The elbow of a robot ends its travel when a cast dog meets the head of an M12 cap screw. This part keeps metal off metal there.

- The head is 18 mm across and 12 mm high, and stands in a spot face of 23 mm.
- The dog's end is rounded to 6.5 mm radius and overlaps the head over 9 mm of its height.
- At the end of normal travel the dog's end is still 13.3 mm from the screw's axis. It must not touch the part there.
- The drive can press with 612 N m at 79 mm from the joint's axis. The screw may take that force once the part is squashed.
- Grease and oil mist are about, and a fitter must be able to change the part by hand without undoing the screw.
- Each robot carries one in use and one spare on a second head of the same size: 1200 a year.

The force is 612 / 0.079 = 7.7 kN, far too much for a thin rubber wall to carry, so the part only softens the touch and the screw head behind it holds.

A plain ring cut from NBR tube does this. NBR stands oil and grease, and cutting tube needs no mould.

The bore is 17.5 mm, 0.5 under the head, so the ring stretches by 3 %, grips without glue and can be pulled off by hand. The wall is 2.25 mm. Stretched on the head, the ring is about 22.4 mm across. That fits the 23 mm spot face and leaves 2.1 mm to the dog at the end of normal travel. The length of 12 mm covers the whole head, so the dog's 9 mm of overlap always lands on rubber.

The model, in CadQuery:

```python
"""Stop sleeve."""

import cadquery as cq

STOP_SCREW = 12
SLEEVE = (22, 2.25)


def sleeve(d, wall, length):
    return cq.Workplane("XY").circle(d / 2).circle(d / 2 - wall).extrude(length)


result = sleeve(*SLEEVE, STOP_SCREW)
```
